A circuit breaker's toggle mechanism hangs between two of these side members, 25.4 mm apart, which must keep its pivots at fixed distances. Measured from the handle's centre line toward the load end and from the breaker's back, each bears the handle's 5 mm trunnion at (0, 45), a 3 mm cradle pin at (−13.5, 50) and the trip lever's 9 mm journal at (31.5, 28), and takes the 3 mm ends of two spacer pins at (−24.3, 54.2) and (21, 34). The case leaves 1.6 mm beside the mechanism, a 13 mm journal turns in its wall at (1, 19) and a magnet yoke starts at (33, 39); springs pull the handle with up to 98 N, the board shakes beside a compressor at up to 40 °C, and the yearly need is 78,000.

What matters here is the distance between pivots, so all five holes and the outline are punched together in one compound die. The plate is flat, and the same piece serves on both sides of the mechanism.

Mild steel 1.5 mm thick fits the 1.6 mm that the case allows. The handle's trunnions reach 1.4 mm into it, so the springs load them with 98 / (2 x 5 x 1.4) = 7 MPa. That needs no hardening, and zinc plating is enough.

The moving journals get 0.15 to 0.2 mm of play. The spacer pins get 0.1 mm and are riveted over, which ties the two plates into a frame.

The outline follows the holes in a slanting band. Its lower edge stays 7 mm from the journal in the case wall, and its upper edge passes about 2 mm below the magnet yoke. The narrowest web, beside the trip lever's hole, is 2.9 mm.

The part in OpenSCAD (millimetres):

```openscad
// Frame plate.

$fn = 96;

LINK_T = 1.5;
PIN_D = 3;
PIN_PLAY = 3.15;
FRAME_PIN_D = 4.5;
HANDLE_PIVOT = [0, 45];
CRADLE_PIVOT = [-13.5, 50];
LATCH_PIVOT = [31.5, 28];
FRAME_SPACER = [21, 34];
TRIP_TURN = 26;
HANDLE_JOURNAL = 5;
LATCH_JOURNAL = 9;
CRADLE_HEEL = [3.5, 12];  // heel: its face from the pivot, its length
HEEL_LEAN = 13;
CRADLE_STOP = on_lever(CRADLE_PIVOT, [-CRADLE_HEEL[0] - FRAME_PIN_D / 2, CRADLE_HEEL[1] - 2], HEEL_LEAN + TRIP_TURN);

// [x, y, corner radius]
FRAME_OUTLINE = [
    [-29.5, 50, 3],
    [-29.5, 62, 3],
    [8, 50, 3],
    [39, 34, 3],
    [39, 20.5, 6],
    [27, 20.5, 3],
    [-8, 39, 3]
];

// A point of a plane mechanism after a turn, anticlockwise in degrees.
function turned(point, angle) = [
    point[0] * cos(angle) - point[1] * sin(angle),
    point[0] * sin(angle) + point[1] * cos(angle)
];

// Where a point of a lever lies when the lever stands at that angle on its pivot.
function on_lever(pivot, point, angle = 0) = pivot + turned(point, angle);

function xy(c) = [c[0], c[1]];
function unit(v) = v / norm(v);

// The arc that rounds corner p, between its neighbours a and b.
function corner_arc(a, p, b, r) =
    let (
        u = unit(a - p),
        v = unit(b - p),
        half = acos(u * v) / 2,
        centre = p + unit(u + v) * r / sin(half),
        start = p + u * r / tan(half) - centre,
        sweep = sign(cross(p - a, b - p)) * (180 - 2 * half),
        steps = max(1, ceil($fn * abs(sweep) / 360))
    )
    [for (i = [0 : steps]) centre + turned(start, sweep * i / steps)];

// A polygon through [x, y, corner radius].
module outline(corners) {
    n = len(corners);
    polygon([
        for (i = [0 : n - 1])
            each corner_arc(
                xy(corners[(i + n - 1) % n]),
                xy(corners[i]),
                xy(corners[(i + 1) % n]),
                corners[i][2]
            )
    ]);
}

module plate() {
    linear_extrude(height = LINK_T, center = true)
        difference() {
            outline(FRAME_OUTLINE);
            for (hole = [
                [HANDLE_PIVOT, HANDLE_JOURNAL + 0.2],
                [LATCH_PIVOT, LATCH_JOURNAL + 0.2],
                [CRADLE_PIVOT, PIN_PLAY],
                [CRADLE_STOP, PIN_D + 0.1],
                [FRAME_SPACER, PIN_D + 0.1]
            ])
                translate(hole[0])
                    circle(d = hole[1]);
        }
}

plate();
```
